- Lower of two parallel plates that form the centre of a 176 kg cargo drone. Datum: the centre, with x forward.
- Eight arm cradles at 22.5° + 45° steps: 12 mm pegs, chamfered 0.5 mm at the tip and ending flush with this plate's underside, at radii 205 and 315, with M5 bolts 32 either side of each.
- Four legs: M8 pairs at x = ±164 and ±230, y = ±180.7. Load fitting: M8 on a 200 mm square, with an M12 nut at the centre. All twelve M8 bolts run in spacers with 12 mm pilots.
- Four 20 x 44 battery sockets at radius 203 on the diagonals, with M4 screws 28 either side.
- M4 board posts at radius 106 on both axes; M5 canopy posts at (±320, ±55); 12 mm switch at (313, 0).
- Each arm pushes 6.6 kN in the plate's plane; each leg pushes up 3.2 kN on landing.
- Must fit a canopy 690 across flats inside. Spray comes from below.
- 50 a year.

The legs decide the material. I estimate 390 MPa where a leg's 3.2 kN bends the plate, which 6061 would not survive without yielding, so I use 7075-T6, 2.5 mm thick. An arm's 6.6 kN is shared by two pegs. Their chamfers and the holes' lead-ins leave 1.5 mm of the thickness to bear, at 6,600 / (2 x 12 x 1.5) = 183 MPa.

The outline is an octagon 660 mm across flats with 40 mm corners, inside the canopy. It is laser-cut. The sixteen peg holes are then drilled and reamed in a jig, because they carry the arms' load and set their direction. A 0.5 mm lead-in helps the pegs enter.

A 78 x 54 mm window under each cradle saves mass where the cradle itself closes the gap. The rest stays whole, as a shield against spray. The centre has a 30 mm opening for the M12 nut. The M8 positions are 12.2 mm holes, so that the spacers' pilots locate there.

CAD program (build123d, mm):

```python
"""Bottom plate. It keeps spray from the board: the root clamps box in its windows, and the load spider covers its eye"""

import math
from collections import namedtuple
from build123d import *

Z = Vector(0, 0, 1)
UP = (Align.CENTER, Align.CENTER, Align.MIN)
SIDES = (1, -1)
CORNERS = ((1, 1), (-1, 1), (-1, -1), (1, -1))


def sin(angle):
    return math.sin(math.radians(angle))


def cos(angle):
    return math.cos(math.radians(angle))


def polar(r, angle):
    return r * cos(angle), r * sin(angle)


ARMS = 8
ARM_STEP = 360 / ARMS
ARM_ANGLES = [ARM_STEP * (k + 0.5) for k in range(ARMS)]
ARM_Z = 962
DIAGONALS = [45, 135, 225, 315]
PITCH = {4: 0.7, 5: 0.8, 8: 1.25, 12: 1.75}
CLEAR = {4: 4.5, 5: 5.5, 8: 9}
LEAD = 0.5  # lead-in chamfer of seats and spigots
Bore = namedtuple("Bore", "at way d depth kind", defaults=["drill"])
PLATE_FLAT, PLATE_T, HALF_GAP = 330, 2.5, 28.5
PLATE_FACE = HALF_GAP + PLATE_T
EYE_OPENING = 30
ARM_WINDOW = (78, 54)
CLAMP_R = (205, 315)
CLAMP_BOLT = 32
PEG_SEAT = 12
CLAMP_BOLTS = [tuple(Vector(r, s * CLAMP_BOLT).rotate(Axis.Z, a))[:2] for a in ARM_ANGLES for r in CLAMP_R for s in SIDES]
SPACER_PILOT = 12
POST_X = 320
POST_Y = 55
POST_BOLTS = [(sx * POST_X, sy * POST_Y) for sx, sy in CORNERS]
LOAD_SQUARE = 200
LOAD_BOLTS = [(sx * LOAD_SQUARE / 2, sy * LOAD_SQUARE / 2) for sx, sy in CORNERS]
BOARD_POST_R = 106
QUARTERS = [90 * k for k in range(4)]
BOARD_POSTS = [polar(BOARD_POST_R, a) for a in QUARTERS]
PACK_SOCKET_R = 203
PACK_SOCKET_SIZE = (20, 44)
PACK_SOCKET_SCREW = 28
SWITCH_AT, SWITCH_D = (313, 0), 12
CANOPY_CORNER = 40
SKID_Y = 548
SKID_Z = 22
LEG_X = 197
LEG_LEAN = 22
LEG_RUN = (ARM_Z - PLATE_FACE - SKID_Z) / cos(LEG_LEAN)
BRACKET_BOLT = 33
LEG_BOLTS = [(sx * LEG_X + s * BRACKET_BOLT, sy * (SKID_Y - LEG_RUN * sin(LEG_LEAN))) for sx, sy in CORNERS for s in SIDES]
PEG_HOLES = [Bore((*polar(r, a), PLATE_T), -Z, PEG_SEAT, PLATE_T, "ream") for a in ARM_ANGLES for r in CLAMP_R]
FRAME_BOLTS, PLATE_BOLTS = LOAD_BOLTS + LEG_BOLTS, CLAMP_BOLTS + POST_BOLTS
PACK_SCREWS = [tuple(Vector(PACK_SOCKET_R, s * PACK_SOCKET_SCREW).rotate(Axis.Z, a))[:2] for a in DIAGONALS for s in SIDES]
BOTTOM_HOLES = [Bore((*p, PLATE_T), -Z, d, PLATE_T) for d, places in ((CLEAR[5], PLATE_BOLTS), (SPACER_PILOT + 0.2, FRAME_BOLTS), (CLEAR[4], BOARD_POSTS + PACK_SCREWS)) for p in places]


def facing(at, way):
    """A place whose z points along way."""
    return Plane(Vector(at), z_dir=way).location


def cut_holes(bores):
    """Sinks the holes into the part that is being built."""
    for bore in dict.fromkeys(b._replace(at=None, way=None) for b in bores):
        with Locations(*[facing(b.at, b.way) for b in bores if b[2:] == bore[2:]]):
            Cylinder(bore.d / 2, bore.depth, align=UP, mode=Mode.SUBTRACT)
            if bore.kind == "tap":
                Cylinder((bore.d - PITCH[bore.d]) / 2, bore.depth + 3 * PITCH[bore.d], align=UP, mode=Mode.SUBTRACT)
            if bore.kind == "ream":
                Cone(bore.d / 2 + LEAD, bore.d / 2, LEAD, align=UP, mode=Mode.SUBTRACT)


def centre_plate_outline():
    with BuildSketch() as plate:
        RegularPolygon(PLATE_FLAT, ARMS, major_radius=False, rotation=ARM_STEP / 2)
        fillet(plate.vertices(), CANOPY_CORNER)
        with PolarLocations(sum(CLAMP_R) / 2, ARMS, start_angle=ARM_ANGLES[0]):
            RectangleRounded(*ARM_WINDOW, 12, mode=Mode.SUBTRACT)
    return plate.sketch


with BuildPart() as plate:
    extrude(centre_plate_outline(), PLATE_T)
    with BuildSketch():
        Circle(EYE_OPENING / 2)
        with PolarLocations(PACK_SOCKET_R, 4, start_angle=DIAGONALS[0]):
            RectangleRounded(PACK_SOCKET_SIZE[0] + 1, PACK_SOCKET_SIZE[1] + 1, 4)
        with Locations(SWITCH_AT):
            Circle(SWITCH_D / 2 + 0.1)
    extrude(amount=PLATE_T, mode=Mode.SUBTRACT)
    cut_holes(BOTTOM_HOLES + PEG_HOLES)

result = plate.part
```
